Design the slip ring on which the compass box of a desk telescope turns by hand.

- It lies in a round recess in the base, 63 mm wide and 2 mm deep, with a 10 mm hole at the centre, in which the box's spigot turns.
- The box's flat underside, 62 mm across, must run 0.5 mm above the recess floor. Both faces are turned brass.
- The steady load is 24 N. A knock can throw all of it on one edge.
- The ring's drag must stay below 0.1 N m, or the whole instrument slides round on the desk instead.
- It runs dry indoors, and nobody will service it. 1,000 a year.

Drag decides the material. At a friction of 0.25, a brass ring of this size would take 0.25 x 24 x 27 = 160 N mm, which is over the limit. PTFE at about 0.1 takes 65 N mm and needs no oil.

The ring is cut from 0.5 mm sheet, so the sheet itself sets the running height. Its outside is 62.4 mm, which drops into the recess with 0.3 mm to spare all round and reaches just past the box's edge.

The bore is 46 mm. That keeps the support out near the rim, where it best resists rocking, and still leaves a band 8.2 mm wide. Spread over that band, the steady load is only about 0.02 MPa. The edge load from a knock is brief, and its effect on the soft sheet is to be tested.

CAD program (CadQuery, mm):

```python
"""Thrust washer."""

import cadquery as cq

THRUST_D, THRUST_BORE, THRUST_T = 62.4, 46, 0.5  # PTFE, so that the box turns before the feet slip

result = (
    cq.Workplane("XY")
    .circle(THRUST_D / 2)
    .circle(THRUST_BORE / 2)
    .extrude(THRUST_T)
)
```
